- Spacer on a harrow's disc axle, between a disc and a bearing. It turns with them and passes on the axle nut's squeeze, up to 100 kN.
- Axle: 38 mm square, with 3 mm corner radii.
- From the disc's flat face to the bearing's inner race: 190.35 mm.
- Disc seat: flat over 140 mm diameter. It needs wide support against tilting.
- Inner race: 70 mm outside. The seal and the outer ring beyond it stand still and must not be touched.
- The last 10 mm before the race lie inside a fixed 90 mm hole.
- Soil and straw rub on the outside.
- 800 a year.

One end must be wide for the disc and the other small for the race. That shape wastes much bar if turned, and at 800 a year a pattern pays, so I cast it in iron in sand with a core. Only the two ends are machined: both are faced, to hold the 190.35 mm length, and the tip of the nose is turned.

The flange is 130 mm across and 12 mm thick, inside the disc's flat seat. It runs down a filleted cone to a 76 mm barrel, which tapers to a 70 mm nose. The nose clears the fixed hole by about 10 mm all round. Its last 3 mm are turned to 64 mm across, in the same setting as the facing. At 70 mm the end could rub on the seal: it would be just as wide as the race, and the core's play on the axle alone lets it stand 0.75 mm off centre, before any casting error. At 64 mm its edge lies 3 mm inside the race's, four times that play.

The core is 39.5 mm square for only 25 mm at each end. Between these lands it opens to 56 mm, so a rough or slightly bent core cannot jam on the axle. The wall stays above 7 mm, but for 5.7 mm at the core's corners in the turned end. The least section is where the 56 mm core ends near the nose: 100 kN over about 1,540 mm² is 65 MPa of compression, which cast iron bears easily. The turned end keeps about 1,670 mm², which makes 60 MPa.

The part in CadQuery (millimetres):

```python
"""Long half spool."""

import cadquery as cq

PITCH = 280
DISC_SHIFT = PITCH / 4  # from the middle of the gap between two discs to the middle of the bearing
DISC_T = 6
CORE_SQUARE, CORE_LAND, CORE_RELIEF = 39.5, 25, 56  # a spool touches the axle at its ends only
GAP = PITCH - DISC_T
FLANGE_D, FLANGE_T, BARREL_D, NECK_L, CAST_R = 130, 12, 76, 32, 12  # spools
BEARING_W = 33.3
RACE_D = 70
NOSE_D, NOSE_L = 64, 3  # the nose's turned end, clear of the bearing's seal
LONG_HALF_L = (GAP - BEARING_W) / 2 + DISC_SHIFT


def spool_body(length):
    """A flange at z = 0, and at the far end a nose for the bearing."""
    near = [(0, 0), (FLANGE_D / 2, 0), (FLANGE_D / 2, FLANGE_T), (BARREL_D / 2, NECK_L)]
    far = [(RACE_D / 2, length), (0, length)]
    section = (
        cq.Sketch()
        .polygon([*near, *far, near[0]])
        .vertices(cq.selectors.NearestToPointSelector((BARREL_D / 2, NECK_L, 0)))
        .fillet(2 * CAST_R)
    )
    return cq.Workplane("XZ").placeSketch(section).revolve(360, (0, 0, 0), (0, 1, 0))


def square_core(length):
    """Square at both ends and wider between them."""
    core = (
        cq.Workplane("XY")
        .rect(CORE_SQUARE, CORE_SQUARE)
        .extrude(length)
        .edges("|Z")
        .fillet(4)
        .rotate((0, 0, 0), (0, 0, 1), 45)
    )
    near = [(0, CORE_LAND), (CORE_RELIEF / 2 - CAST_R, CORE_LAND), (CORE_RELIEF / 2, CORE_LAND + CAST_R)]
    relief = (
        cq.Workplane("XZ")
        .polyline([*near, *[(r, length - z) for r, z in reversed(near)]])
        .close()
        .revolve(360, (0, 0, 0), (0, 1, 0))
    )
    return core.union(relief)


length = LONG_HALF_L

# Turned off the end of the nose
nose_ring = cq.Workplane("XY").workplane(offset=length - NOSE_L).circle(BARREL_D / 2).circle(NOSE_D / 2).extrude(NOSE_L)

result = spool_body(length).cut(square_core(length)).cut(nose_ring)
```
